The collar round a radiator's fan in a generator set. It keeps air from slipping back past the blade tips.

- Datum: the fan's axis, and the front face of the flat sheet-steel shroud on the radiator.
- The ring stands on that face; the shroud's hole is cut to match.
- Fan: 900 mm diameter, 1,500 rpm. Its blades reach from 8 to 82 mm in front of the face.
- The fan rides on the engine, which rocks on rubber. Allow 10 mm of movement in any direction across the axis.
- A wire guard surrounds it: its legs start at 477 mm radius, its front wires at 115 mm from the face.
- Warm, dusty air. 120 a year.

The gap at the tips is a compromise: small for the air's sake, but never less than the engine's rocking. A bore of 924 mm leaves 12 mm all round, 2 more than the movement.

The ring is 110 mm long. It covers the blades' full depth from the shroud forward and still ends 5 mm short of the guard's wires. Its outside radius of 464 mm passes inside the guard's legs.

It carries hardly any load, so 2 mm DC01 serves, and the sheet closes into a stiff hoop. A strip about 2.9 m long is cut, rolled and welded shut. That needs no tool, where a drawn collar would need a large one for 120 pieces. The ring is welded to the shroud and powder-coated with it.

The part in CadQuery (millimetres):

```python
"""Fan ring."""

import cadquery as cq

T = 2
FAN_D = 900
FAN_RING_BORE = FAN_D + 24
GUARD_H = 118

result = (
    cq.Workplane("YZ")
    .circle(FAN_RING_BORE / 2 + T)
    .circle(FAN_RING_BORE / 2)
    .extrude(GUARD_H - 8)
)
```
